The cold head of a cryopump gets its gas pulses from a disc turning on a flat, lapped face of hardened steel. Please design the disc. Heights are from that face.

- Face: 4 mm exhaust hole in the centre, two 3 mm ports opposite each other, 6 mm from the axis.
- Round the disc: supply helium at 21.7 bar. Exhaust: 7.9 bar.
- Each turn gives two cycles: both ports open to supply, then both to exhaust. About 20° between them must be shut, so that supply never blows through.
- Drive: 8 mm shaft ending at 14.5 mm, with a slotted spring pin, 2.5 × 16 mm, across it at 18 mm. 72 rpm, 0.7 N m at most. The disc must be free to settle on the face.
- A spring 7 mm across and 9.5 mm long, fitted, pushes from the shaft's end.
- Room: 28 mm bore, 29 mm high.
- Runs dry for 8,000 hours. Our lapping bench takes metal only.
- 300 a year.

Pressure seats this disc, and friction from the same pressure loads the motor, so I keep it small: 19 mm across. With return pressure under all of it, the force is 283 mm² × 1.38 MPa = 390 N. At a friction of 0.2 and a 6.3 mm mean radius that takes 0.5 N m of the 0.7 available.

In 8,000 hours the face slides about 1,400 km dry. I use polyimide filled with molybdenum disulphide, turned from rod. It can't be lapped here, so a fine lathe cut finishes the face last.

A 4 mm wide cross slot joins both ports to the exhaust. At right angles to it, two notches of the same width open to the rim and admit supply. Between slot and notch a port is covered for about 20° of turn. The recesses are cut 3 mm deep into a 5 mm floor, which leaves 2 mm above them.

The shaft enters an 8.1 mm bore, which also houses the spring. The pin drives in a 3 mm slot that runs at least 1 mm deeper than the pin, to let the disc settle. Its flared mouth finds the pin at assembly. The width allows for the pin's free ends: a 2.5 mm spring pin measures up to 2.9 mm before it is driven in, and its ends stay wider than the shaft's hole. A 2.6 mm slot would be up to 0.3 mm too narrow for them, so they could jam in it and hold the disc off the face; 3 mm leaves them at least 0.1 mm of play.

CAD program (CadQuery, mm):

```python
"""Valve disc."""

import cadquery as cq

SHAFT_D = 8
VALVE_R = 6
DISC_D, DISC_H, DISC_FLOOR, SLOT_W, SLOT_H = 19, 24, 5, 4, 3
DRIVE_SLOT_W = 3  # the free ends of a 2.5 mm spring pin measure up to 2.9
DRIVE_SLOT_H = 8.5
DRIVE_FLARE = 1

# no machine here laps polyimide: its face is skimmed last, at 0.02 a turn
disc = (
    cq.Workplane("XY")
    .circle(DISC_D / 2)
    .extrude(DISC_H)
    .faces(">Z")
    .edges()
    .chamfer(0.5)
    .faces(">Z")
    .workplane(origin=(0, 0, DISC_H))
    .hole(SHAFT_D + 0.1, DISC_H - DISC_FLOOR)
)

# joins both ports to the exhaust
exhaust = cq.Workplane("XY").slot2D(2 * VALVE_R + SLOT_W, SLOT_W).extrude(SLOT_H)

# inlet notches
notches = (
    cq.Workplane("XY")
    .pushPoints([(0, 2 * VALVE_R), (0, -2 * VALVE_R)])
    .slot2D(2 * VALVE_R + SLOT_W, SLOT_W, 90)
    .extrude(SLOT_H)
)

drive_slot = (
    cq.Workplane("YZ")
    .center(0, DISC_H - DRIVE_SLOT_H / 2)
    .rect(DRIVE_SLOT_W, DRIVE_SLOT_H)
    .extrude(DISC_D, both=True)
)

# the flared mouth finds the drive pin
flare = (
    cq.Workplane("YZ")
    .center(0, DISC_H)
    .polygon(4, DRIVE_SLOT_W + 2 * DRIVE_FLARE)
    .extrude(DISC_D, both=True)
)

result = disc.cut(exhaust).cut(notches).cut(drive_slot).cut(flare)
```
